When a robot joint loses power, a small sliding part must block a four-armed star on the motor shaft.

Datum: the mouth of its guide, a reamed 6 mm hole in aluminium, 7.6 mm deep with 0.6 mm of drill run-out below.

- Star: its underside is 2.0 mm above the mouth, and it is up to 2 mm thick. The arm tips end 1.5 mm short of the guide's axis.
- A spring below, 3.6 mm across, lifts the part. It works between 7.4 and 9.9 mm long.
- A 3 mm push rod above presses it down by 2.5 mm with about 1 N. In that released position the rod's end is 11.4 mm above the mouth, and the star must turn freely.
- Side load when caught: 160 N, with a blow.
- Six per robot, 6000 a year.

The part must block the star when up, yet let it pass when down, though the push rod has to reach it past the star. Two diameters solve this: a 5.96 mm body that catches, and a 2 mm stem that the arm tips clear by 0.5 mm.

Released, the body's top is 0.5 mm under the star. Raised, it covers the star's full thickness, with 4.8 mm still in the guide. A 4 mm pocket, 6.5 mm deep, houses the spring and lightens the pin for a 1 N push. The top 2.3 mm stays solid, where the blow lands.

At the guide's mouth, 160 N on a 3 mm lever gives 480 / 16.6 = 29 MPa in the hollow section. Wear and blows matter more than that, so it is turned from O1 tool steel and hardened, and the body is ground to slide with 0.04 mm of play.

The model, in CadQuery:

```python
"""Brake pin. Its spring lifts its body between the star's arms. Pushed down by the solenoid, it shows them only its stem, which they clear."""

import cadquery as cq

SLIP = 0.04
RUN_GAP = 0.5  # between faces that turn past each other
BRAKE_COLLAR = 1.5
CLUTCH_ROOM = 4.3
BRAKE_PIN = 6
PIN_STEM = 2
PIN_GUIDE = 7.6
PIN_POCKET = (4, 6.5)
PUSH_ROD = (3, 2.5)
ENCODER_RING = 3
READ_HEAD = (6, 9, 2.5)
BOARD = 1.6
NUT_TOP = BRAKE_COLLAR + CLUTCH_ROOM + ENCODER_RING

PIN_FOOT = 0.3 - PIN_GUIDE

(pocket, depth), body = PIN_POCKET, BRAKE_PIN - SLIP
top = 2 * RUN_GAP + NUT_TOP + READ_HEAD[2] + BOARD - PUSH_ROD[1]

stem_root = cq.selectors.BoxSelector(
    (-PIN_STEM, -PIN_STEM, BRAKE_COLLAR - 0.1),
    (PIN_STEM, PIN_STEM, BRAKE_COLLAR + 0.1),
    boundingbox=True,
)

pin = (
    cq.Workplane("XY", origin=(0, 0, PIN_FOOT))
    .circle(body / 2)
    .extrude(BRAKE_COLLAR - PIN_FOOT)
    .faces("<Z").edges().chamfer(0.3)
    .faces(">Z").edges().chamfer(0.2)
    .faces(">Z").workplane()
    .circle(PIN_STEM / 2)
    .extrude(top - BRAKE_COLLAR)
    .edges(stem_root).fillet(0.3)
    .faces(">Z").edges().chamfer(0.2)
    .faces("<Z").workplane()
    .hole(pocket, depth)
)

result = pin
```
